Rear end cap for a 63 mm pneumatic cylinder, 20,000 a year. It closes the barrel, bolts to the machine and brakes the piston on trapped air, bled past a needle. The machine's face is z = 0.

- Machine: 45 H11 recess, 4 mm engagement.
- Barrel: 74 mm square from z = 35.5, bore 63 H8, 59x2 O-ring. Switches slide endwise into T-slots 6.9 wide, 5 deep, 15.3 mm either side of centre, on three sides.
- Four M8 screws, 56.5 mm square, 8.75 kN each. Their tapped heads, 12.5 x 28.7, take the machine's bolts.
- Piston: 40 x 30 buffer stops at z = 44.5. A 26 mm sleeve enters a 26x34x7 floating seal for the last 21 mm. Rod tail reaches z = 0.5, buffer flat.
- Fourth side: G3/8 port, 12.5 mm thread; M6x0.75 needle, 5x1.5 O-ring, M10x0.75 retainer.

12 bar, proof 30; -20 to 80 °C, damp wiping.

At 12 bar the cap carries 1.2 × 3,117 = 3,740 N. Port and needle need a block over 20 mm thick, where pressure die casting would trap gas and open leak paths. So it is gravity die-cast in A356, machined and painted. Each screw presses 8,750/64.6 = 135 MPa into the floor under its head, which calls for the T6 temper.

Counterbores 29 mm deep keep the heads 0.3 mm below the machine's face. The central pocket reaches z = 0, clearing the rod tail by 0.5 mm and leaving a 4 mm floor in the locating spigot.

Four cored pockets thin the barrel side. The port side stays solid, because a pocket there would cut into port and valve.

Trapped air leaves through a 2.5 mm drilling, past the needle and down a 3 mm seat hole. Three channels 1.2 mm deep let air past the seated buffer on reversal; one also keeps the drilling clear. Outside, 7.8 mm channels level with the T-slot floors let switches slide in.

The part in CadQuery (millimetres):

```python
"""Rear cap."""

import cadquery as cq
from math import asin, atan2, cos, degrees, radians, sin, tan

BORE = 63
SQUARE = 75
HALF = SQUARE / 2
HOLE_PITCH = 56.5  # ISO 15552: four M8 on this square
LEAD = tan(radians(20))  # slope of the lead-ins that seals pass
EDGE = 0.3  # broken edges
TAP_LEAD = 3  # pitches that a tap's tip goes past the full thread
CAP_L = 35.5
CAP_DRAFT = 1.2
CAP_FILLET, CAP_EDGE = 0.8, 0.5
CAP_STOCK = 1  # on the faces of the casting that are machined
BOSS_R = (SQUARE - HOLE_PITCH) / 2
FLANK = 32  # recessed flanks, level with the floors of the switch slots
PAD_Z = 22.5  # the pads ramp down to the flanks from here, at 45 degrees
CHANNEL_W = 7.8  # lets a switch slide into the slot
PORT_FACE_W, PORT_FACE_BEVEL = 52, 2.5
REGISTER_D = 44.9
REAR_REGISTER_L = 4
SPIGOT_D, SPIGOT_L, SPIGOT_CHAMFER = BORE - 0.05, 9, 0.6
SPIGOT_END = CAP_L + SPIGOT_L
CAP_GROOVE_D, CAP_GROOVE_W, CAP_GROOVE_Z = 59.8, 2.65, CAP_L + 3.8
CORE_ID, CORE_OD, CORE_FLOOR, CORE_RIB = 41, 54, 19, 4  # pockets that core the cap out from the barrel's side
CORES, CORE_PITCH, CORE_CORNER, CORE_DRAFT, CORE_R = 4, 60, 3, 2, 1.5  # they leave the port's side solid
VENTS, VENT_W, VENT_H, VENT_END = 3, 7, 1.2, 23  # channels that let air pass the buffer; one serves the bypass
POCKET_D = 28
REAR_POCKET_Z = 0
CUSHION_MOUTH_D, CUSHION_MOUTH_L = 30, 3
CUSHION_GROOVE_D = 34
CUSHION_GROOVE_W = 7.3
CUSHION_GROOVE_Z = SPIGOT_END - CUSHION_MOUTH_L - CUSHION_GROOVE_W
COUNTERBORE_D, COUNTERBORE_L, SCREW_HOLE_D = 13.5, 29, 8.6  # depth and through hole
PORT_X, PORT_Z = -10, 17
PORT_D, PORT_PITCH, PORT_THREAD_L = 16.66, 1.337, 12.5  # ISO 228 G3/8
SPOT_D, SPOT_DEPTH, PORT_MOUTH_D = 23, 0.5, 17  # ISO 1179 sealing seat
PORT_TAP_DEPTH = SPOT_DEPTH + PORT_THREAD_L + TAP_LEAD * PORT_PITCH
PORT_DRILL, PORT_DEPTH = 15, 19.5
FEED_D, FEED_DEPTH = 9.2, 36
NEEDLE_X, NEEDLE_Z = 11.5, 24
NEEDLE_THREAD, NEEDLE_PITCH, NEEDLE_THREAD_DEPTH = 6, 0.75, 20.2
NEEDLE_TAP_DEPTH = NEEDLE_THREAD_DEPTH + TAP_LEAD * NEEDLE_PITCH
RETAINER_D, RETAINER_PITCH, RETAINER_THREAD_L, RETAINER_DRILL = 10, 0.75, 3.5, 9.2  # its thread
RETAINER_TAP_DEPTH = RETAINER_THREAD_L + TAP_LEAD * RETAINER_PITCH
RETAINER_L = 7
VALVE_D, VALVE_DEPTH = 7.5, 13.5
VALVE_LEAD_L, CHAMFER_ANGLE = 0.6, 30  # lets the needle's O-ring in
VALVE_MOUTH_D = VALVE_D + 2 * VALVE_LEAD_L * tan(radians(CHAMFER_ANGLE))
CHAMBER_D, CHAMBER_DEPTH = 5.2, 24
SEAT_D, SEAT_DEPTH = 3, 33
BYPASS_D, BYPASS_X, BYPASS_Y = 2.5, NEEDLE_X + 1, 15.3
SLOT_AT = 15.3
PORT_PLANE = cq.Plane(origin=(PORT_X, HALF, PORT_Z), xDir=(1, 0, 0), normal=(0, 1, 0))
NEEDLE_PLANE = cq.Plane(origin=(NEEDLE_X, HALF, NEEDLE_Z), xDir=(1, 0, 0), normal=(0, 1, 0))


def turned(*outline):
    """An outline of (diameter, z) points, revolved about z."""
    return (
        cq.Workplane("XZ")
        .polyline([(d / 2, z) for d, z in outline])
        .close()
        .revolve(360, (0, 0, 0), (0, 1, 0))
    )


def rod_of(d, z0, z1):
    return turned((0, z0), (d, z0), (d, z1), (0, z1))


def ring_of(inner, outer, z0, z1):
    return turned((inner, z0), (outer, z0), (outer, z1), (inner, z1))


def cap_body():
    """The cast outside of a cap."""
    top = cq.Workplane("XY", origin=(0, 0, CAP_L)).plane
    reach = SLOT_AT + CHANNEL_W  # past the channels, short of the rounded corners
    channel_corners = (
        cq.selectors.BoxSelector((-SQUARE, -reach, -1), (SQUARE, reach, 1))
        + cq.selectors.BoxSelector((-reach, -SQUARE, -1), (reach, SQUARE, 1))
    )
    pad_outline = (
        cq.Sketch()
        .rect(SQUARE, SQUARE)
        .vertices()
        .fillet(BOSS_R)
        .reset()
        # both sides, and the underside
        .rarray(2 * FLANK + BOSS_R, 2 * SLOT_AT, 2, 2)
        .rect(BOSS_R, CHANNEL_W, mode="s")
        .reset()
        .push([(SLOT_AT, -FLANK - BOSS_R / 2), (-SLOT_AT, -FLANK - BOSS_R / 2)])
        .rect(CHANNEL_W, BOSS_R, mode="s")
        .reset()
        .vertices(channel_corners)
        .fillet(CAP_FILLET)
        .reset()
    )
    ramps = (
        cq.Workplane("XY", origin=(0, 0, PAD_Z - BOSS_R))
        .rect(HOLE_PITCH, HOLE_PITCH)
        .workplane(offset=CAP_L)
        .rect(HOLE_PITCH + 2 * CAP_L, HOLE_PITCH + 2 * CAP_L)
        .loft(ruled=True)
    )
    pads = cq.Workplane(top).placeSketch(pad_outline).extrude(-CAP_L, taper=CAP_DRAFT).intersect(ramps)

    # the bosses meet the flanks inside this box
    boss_corners = cq.selectors.BoxSelector((-FLANK - 1, -FLANK - 1, -1), (FLANK + 1, FLANK + 1, 1))
    body_outline = (
        cq.Sketch()
        .rect(2 * FLANK, 2 * FLANK)
        .rarray(HOLE_PITCH, HOLE_PITCH, 2, 2)
        .circle(BOSS_R)
        .reset()
        .clean()
        .vertices(boss_corners)
        .fillet(CAP_FILLET)
        .reset()
    )
    body = (
        cq.Workplane(top)
        .placeSketch(body_outline)
        .extrude(-CAP_L, taper=CAP_DRAFT)
        .faces("<Z")
        .edges()
        .chamfer(CAP_EDGE)
    )
    port_face = (  # the port face has no draft
        cq.Workplane("YZ")
        .polyline([(0, 0), (HALF - PORT_FACE_BEVEL, 0), (HALF, PORT_FACE_BEVEL), (HALF, CAP_L), (0, CAP_L)])
        .close()
        .extrude(PORT_FACE_W / 2, both=True)
    )
    return body.union(pads).union(port_face)


def spigot_outline():
    return [(SPIGOT_D, CAP_L), (SPIGOT_D, SPIGOT_END - SPIGOT_CHAMFER), (SPIGOT_D - 2 * SPIGOT_CHAMFER * LEAD, SPIGOT_END)]


def core_outline(inset=0):
    """The outline of a pocket between two ribs, drawn in by inset on all sides."""
    inner, outer = CORE_ID / 2 + inset, CORE_OD / 2 - inset

    def rib_point(r, side):
        """Where a rib's flank meets the circle of radius r."""
        angle = side * (radians(CORE_PITCH / 2) - asin((CORE_RIB / 2 + inset) / r))
        return r * cos(angle), r * sin(angle)

    return (
        cq.Sketch()
        .segment(rib_point(inner, -1), rib_point(outer, -1))
        .arc(rib_point(outer, -1), (outer, 0), rib_point(outer, 1))
        .segment(rib_point(outer, 1), rib_point(inner, 1))
        .arc(rib_point(inner, 1), (inner, 0), rib_point(inner, -1))
        .assemble()
        .reset()
        .vertices()
        .fillet(CORE_CORNER - inset)
        .reset()
    )


def core_pockets():
    """Ribbed pockets between the cushion boss and the spigot's wall, and the channels across the boss."""
    top = SPIGOT_END + CAP_STOCK
    depth = top - CORE_FLOOR
    floor = core_outline(depth * tan(radians(CORE_DRAFT)))
    pocket = (
        cq.Workplane("XY", origin=(0, 0, top))
        .placeSketch(core_outline(), floor.moved(cq.Location((0, 0, -depth))))
        .loft(ruled=True)
        .faces("<Z")
        .edges()
        .fillet(CORE_R)
    )
    channel = cq.Sketch().rect(VENT_END, VENT_W).vertices().fillet(CORE_R).reset()
    vent = (
        cq.Workplane("XY", origin=(VENT_END / 2, 0, top))
        .placeSketch(channel)
        .extrude(SPIGOT_END - VENT_H - top, taper=20)
    )
    vent_angle = degrees(atan2(BYPASS_Y, BYPASS_X))
    return [*[pocket.rotate((0, 0, 0), (0, 0, 1), 180 + i * CORE_PITCH) for i in range(CORES)],
            *[vent.rotate((0, 0, 0), (0, 0, 1), vent_angle + i * 360 / VENTS) for i in range(VENTS)]]


register_l = REAR_REGISTER_L
pocket_z = REAR_POCKET_Z

part = (
    cap_body()
    .union(turned((0, 0), (REGISTER_D, 0), (REGISTER_D, EDGE - register_l), (REGISTER_D - 2 * EDGE, -register_l), (0, -register_l)))
    .union(turned((0, CAP_L), *spigot_outline(), (0, SPIGOT_END)))
)
for core in core_pockets():
    part = part.cut(core)
part = (
    part
    .cut(ring_of(CAP_GROOVE_D, BORE, CAP_GROOVE_Z, CAP_GROOVE_Z + CAP_GROOVE_W))
    .cut(rod_of(CUSHION_GROOVE_D, CUSHION_GROOVE_Z, CUSHION_GROOVE_Z + CUSHION_GROOVE_W))
    .cut(rod_of(CUSHION_MOUTH_D, SPIGOT_END - CUSHION_MOUTH_L, SPIGOT_END))
    .cut(rod_of(POCKET_D, pocket_z, SPIGOT_END))
)

rear = cq.Workplane(cq.Plane(origin=(0, 0, 0), xDir=(1, 0, 0), normal=(0, 0, -1)))
part = (
    part.copyWorkplane(rear)
    .rarray(HOLE_PITCH, HOLE_PITCH, 2, 2)
    .cboreHole(SCREW_HOLE_D, COUNTERBORE_D, COUNTERBORE_L)
)

port = cq.Workplane(PORT_PLANE)
for d, depth in ((SPOT_D, SPOT_DEPTH), (PORT_DRILL, PORT_DEPTH), (FEED_D, FEED_DEPTH)):
    part = part.copyWorkplane(port).hole(d, depth)
part = part.copyWorkplane(port.workplane(offset=-SPOT_DEPTH)).cskHole(
    PORT_D, PORT_MOUTH_D, 2 * CHAMFER_ANGLE, PORT_TAP_DEPTH - SPOT_DEPTH
)

needle = cq.Workplane(NEEDLE_PLANE)
for d, depth in ((RETAINER_D, RETAINER_TAP_DEPTH), (RETAINER_DRILL, RETAINER_L), (NEEDLE_THREAD, NEEDLE_TAP_DEPTH), (CHAMBER_D, CHAMBER_DEPTH), (SEAT_D, SEAT_DEPTH)):
    part = part.copyWorkplane(needle).hole(d, depth)
part = part.copyWorkplane(needle.workplane(offset=-RETAINER_L)).cskHole(
    VALVE_D, VALVE_MOUTH_D, 2 * CHAMFER_ANGLE, VALVE_DEPTH - RETAINER_L
)

bypass = cq.Workplane("XY", origin=(BYPASS_X, BYPASS_Y, SPIGOT_END))
part = part.copyWorkplane(bypass).hole(BYPASS_D, SPIGOT_END - NEEDLE_Z)

result = part
```
